- One of two folding blades on a drone rotor that turns anticlockwise, seen from above.
- Datum: the blade's pivot, a 10 mm stud 22 mm from the rotor axis and parallel to it.
- Height for the root between its washers: 7 mm. The washers are 14 mm across.
- The hub has a central post, 21.4 mm long toward the studs and 10 mm wide. The blade must fold about 120° either way before it meets this.
- The pair must give 67 N at 6,000 rpm for no more than 1.6 N m, and half that thrust in hover.
- Room: tips within 300 mm of the rotor axis, because of the next rotor.
- It opens by spin alone.
- Spray mist, dust, sun, the odd knock from crops.
- 1,920 a year.

A twisted blade needed 1,920 times a year is a job for injection moulding. I use 30% glass-filled nylon, gated at the root.

The tip lies 257.5 mm from the pivot, so the propeller is 559 mm across. From about a third of the radius outward the angle follows an 8 inch pitch, 18.5° falling to 7° at the tip. Seen from above, the blade is widest, 47 mm, at 51 mm from the pivot, and tapers to 16 mm. Thickness falls from 4.4 to 1.6 mm, and the trailing edge is 0.8 mm so that it fills.

I estimate 1,260 N of pull at full speed. The eye is 20 mm across and 7 mm thick with a 10.2 mm bore: 1,260 / (10 × 7) = 18 MPa on the stud, and on average as much across the eye's sides. A 5 mm thick tongue leads this into the blade.

The blade curves up 17 mm toward its tip, so the pull works against the bending from lift. Thrust is to be tested.

The model, in FreeCAD:

```python
"""Blade CCW."""

import math
import FreeCAD as App
import Part
from FreeCAD import Vector

EYE_D = 20
ROOT_T = 7
ROOT_TONGUE = 26
SHANK_T = 5
PIVOT_D = 10
BLADE_PLAY = 0.2
BLADE_RISE, TRAILING_LAND = 18, 0.8
BLADE_ROWS = [  # from the pivot: span, leading edge, trailing edge, angle, thickness, share of it below the chord
    (3, 7.5, -7.5, 0, 4.4, 0.5), (12, 9, -9.5, 1, 4.4, 0.5), (23, 12, -17, 10, 4.4, 0.45), (36, 14, -28, 18, 4.4, 0.35),
    (51, 15, -32, 21, 4.3, 0.25), (72, 14, -29, 18.5, 4.1, 0.2), (102, 12, -23, 14.5, 3.6, 0.2), (140, 10.5, -19, 11.5, 3, 0.25),
    (180, 9.5, -15, 9, 2.5, 0.3), (220, 9, -11.5, 8, 2, 0.3), (257.5, 8, -8, 7, 1.6, 0.35)]


def tan(degrees):
    return math.tan(math.radians(degrees))


def outline(corners, z):
    """A face at height z through (x, y, radius) corners, given anticlockwise."""
    points = [Vector(x, y, z) for x, y, _ in corners]
    bends = []  # start, middle and end of each corner's arc
    for i, (_, _, r) in enumerate(corners):
        p = points[i]
        if not r:
            bends.append((p, p, p))
            continue
        back = (points[i - 1] - p).normalize()
        ahead = (points[(i + 1) % len(points)] - p).normalize()
        half = back.getAngle(ahead) / 2
        reach = r / math.tan(half)
        middle = p + (back + ahead).normalize() * (r / math.sin(half) - r)
        bends.append((p + back * reach, middle, p + ahead * reach))
    edges = []
    for i, (start, middle, end) in enumerate(bends):
        edges.append(Part.makeLine(bends[i - 1][2], start))
        if corners[i][2]:
            edges.append(Part.Arc(start, middle, end).toShape())
    return Part.Face(Part.Wire(edges))


def chord_height(row, y):
    """Height of a blade's chord line at y."""
    return BLADE_RISE * (max(row[0] - BLADE_ROWS[1][0], 0) / BLADE_ROWS[-1][0]) ** 1.5 + y * tan(row[3])


def blade_section(row):
    span, lead, trail, _, thick, below = row
    fullness = [(0, 0), (0.07, 0.55), (0.18, 0.88), (0.34, 1), (0.55, 0.85), (0.78, 0.48), (1, 0)]  # along the chord
    sides, curves = [], []
    for way, share in ((1, 1 - below), (-1, below)):
        rise = [TRAILING_LAND / 2 + f * (thick * share - TRAILING_LAND / 2) for _, f in fullness]
        ys = [lead + (trail - lead) * t for t, _ in fullness]
        side = [Vector(span, y, chord_height(row, y) + way * h) for y, h in zip(ys, rise)]
        curve = Part.BSplineCurve()
        curve.interpolate(Points=side, Parameters=[t ** 0.7 for t, _ in fullness])
        sides.append(side)
        curves.append(curve.toShape())
    top, bottom = curves
    return Part.Wire([top, Part.makeLine(sides[0][-1], sides[1][-1]), bottom, Part.makeLine(sides[1][0], sides[0][0])])


def make_blade_ccw():
    """22 x 8 inch. The pivot is the z axis, the span runs along x, and the leading edge is at +y."""
    blade = Part.makeLoft([blade_section(row) for row in BLADE_ROWS], True, False, False, 8)
    tongue = outline([(0, -EYE_D / 3, 0), (ROOT_TONGUE / 2, -EYE_D / 3, EYE_D), (ROOT_TONGUE, 0, 1.5), (ROOT_TONGUE / 2, EYE_D / 3, EYE_D), (0, EYE_D / 3, 0)], -SHANK_T / 2).extrude(Vector(0, 0, SHANK_T))
    base = Vector(0, 0, -ROOT_T / 2)
    eye = Part.makeCylinder(EYE_D / 2, ROOT_T, base)
    pivot = Part.makeCylinder((PIVOT_D + BLADE_PLAY) / 2, ROOT_T, base)
    return blade.fuse(tongue).fuse(eye).cut(pivot).removeSplitter()


result = make_blade_ccw()
Part.show(result)
```
